Needed: the piece that carries the propeller on a drone's motor, and can be changed by itself when a crash bends it. This version is for rotors that turn anticlockwise seen from the nut. Heights z are from the motor's mounting face.

The motor's bell has a flat top at z = 24.5 and a central hub, 8.97 mm across, up to z = 30. Three M2 threads lie on a 16 mm circle, for M2 x 6 screws with 3.8 mm heads; the threads are 4 mm deep. Between them are three curved air vents, 4.5 mm wide at 9.1 mm radius, with the centres of their round ends 60° apart, that must stay open.

The propeller seats at z = 35. Its hub is 13 mm across and 6 to 8 mm thick, with a 5.1 mm bore. A 1 mm washer and an M5 nut, threaded 8.8 mm deep, clamp it. Torque peaks at 0.24 N m, thrust at 6.5 N. 2,000 a year.

The propeller must run true to the bell, so one turned piece of 6061-T6 carries both the pilot and the stud. A 9 mm pocket, 6 mm deep, fits over the bell's hub with 0.03 mm of play.

The flange is 20 mm across and 2 mm thick, so the 6 mm screws fill the bell's 4 mm of thread. I mill it back to three lobes along the vents' outline, which leaves the air a free way out.

Above it the boss is 11.5 mm across. That clears the screw heads by 0.35 mm and leaves 1.25 mm of wall round the pocket.

The M5 stud stands 15.5 mm above the seat. Its first 5.5 mm is plain and centres the propeller; the rest is threaded. An 8 mm hub leaves 6.5 mm of stud in the nut, and a 6 mm hub 8.5 mm, still within the nut's thread. The thread is right-handed, so on this rotor the propeller's drag tightens the nut.

The part in build123d (millimetres):

```python
"""Propeller adapter."""

import math
from build123d import *

M2_CLEAR = 2.4
BELL_TOP = 24.5
HUB_D = 9
VENT_R, VENT_WIDTH, VENT_ARC = 9.1, 4.5, 60  # between the adapter's screws, through bell and adapter alike
LEAD_IN = 0.3
FLANGE_D, FLANGE_T, ADAPTER_PCD, ADAPTER_SCREWS = 20, 2, 16, 3
ADAPTER_D, ADAPTER_POCKET, PROP_SEAT = 11.5, 6, 35
STUD_D = 5
STUD_TOP = 50.5
ON_BASE = (Align.CENTER, Align.CENTER, Align.MIN)


def polar(radius, angle):
    return radius * math.cos(math.radians(angle)), radius * math.sin(math.radians(angle))


ADAPTER_HOLES = [polar(ADAPTER_PCD / 2, k * 360 / ADAPTER_SCREWS) for k in range(ADAPTER_SCREWS)]


def vent():
    with BuildLine() as middle:
        CenterArc((0, 0), VENT_R, (360 / ADAPTER_SCREWS - VENT_ARC) / 2, VENT_ARC)
    with BuildSketch() as slot:
        SlotArc(middle.edge(), VENT_WIDTH)
    return slot.sketch


flange, boss, pilot, stud, c = FLANGE_D / 2, ADAPTER_D / 2, HUB_D / 2, STUD_D / 2, LEAD_IN
with BuildPart() as adapter:
    with BuildSketch(Plane.XZ):
        Polygon((0, BELL_TOP + ADAPTER_POCKET), (pilot, BELL_TOP + ADAPTER_POCKET), (pilot, BELL_TOP + c), (pilot + c, BELL_TOP), (flange, BELL_TOP),
                (flange, BELL_TOP + FLANGE_T), (boss, BELL_TOP + FLANGE_T), (boss, PROP_SEAT), (stud, PROP_SEAT),
                (stud, STUD_TOP - 2 * c), (stud - 2 * c, STUD_TOP), (0, STUD_TOP), align=None)
    revolve()
    with BuildSketch():  # the flange is cut back to three lobes, which leave the bell's vents open
        with PolarLocations(0, ADAPTER_SCREWS):
            add(vent())
    extrude(amount=PROP_SEAT, mode=Mode.SUBTRACT)
    with Locations(*ADAPTER_HOLES):
        Cylinder(M2_CLEAR / 2, PROP_SEAT, align=ON_BASE, mode=Mode.SUBTRACT)

result = adapter.part
```
